When a pole of this breaker opens, an arc of up to 18 kA stands on the fixed contact tip. This part leads the arc's foot off the tip and under a stack of steel arc plates. There are six per breaker, so 360,000 a year.

Measure outwards from the tip's outer edge, and upwards from the copper bar that the tip sits on. The tip is 8 mm wide and 2 mm high. The bar runs on for only 2.5 mm past it. Beyond that, the moulded housing has a recess 8.8 mm wide with its floor 0.1 mm below the bar's face, ending 7.4 mm out.

The lowest arc plate hangs 3.6 mm up and reaches 6.5 mm out. The moving contact closes onto the tip from above and must never land on this part. The part has to be joined to the bar so that it conducts.

An arc's foot stays on the silver tip and burns it unless there is metal close by to run onto. A small steel block does this. Steel stands the heat better than copper, and its magnetism helps to draw the arc outwards.

I blank it from 1.5 mm mild steel, tumble it, braze it to the bar and silver it together with the bar. A plain rectangle, 6.8 × 8 mm, is enough.

It starts 0.1 mm from the tip and ends 6.9 mm out, just past the arc plates, so the arc's foot can travel right to their outer edge. Only 2.4 mm of its length rests on the bar. The rest lies over the floor of the recess, 0.1 mm below, which backs it up.

The width matches the tip and leaves 0.4 mm a side in the recess. At 1.5 mm thick it stays 0.5 mm below the tip's face, so the moving contact meets silver only. Between it and the lowest plate remain 3.6 − 1.5 = 2.1 mm.

The model, in FreeCAD:

```python
"""Arc runner. Leads the arc's foot off the fixed tip and under the stack of plates.

X points outwards and Z up from the bar's face. The origin is the middle of the underside, 3.5 mm out from the tip's outer edge.
"""

import FreeCAD as App
import Part
from FreeCAD import Vector

FIXED_TIP = 8
RUNNER = (6.8, 1.5)

length = RUNNER[0]
width = FIXED_TIP
thickness = RUNNER[1]

tip = Part.makeBox(length, width, thickness, Vector(-length / 2, -width / 2, 0))
corners = [e for e in tip.Edges if abs(e.CenterOfMass.z - thickness / 2) < 1e-6]
tip = tip.makeFillet(0.5, corners)

result = tip
Part.show(result)
```
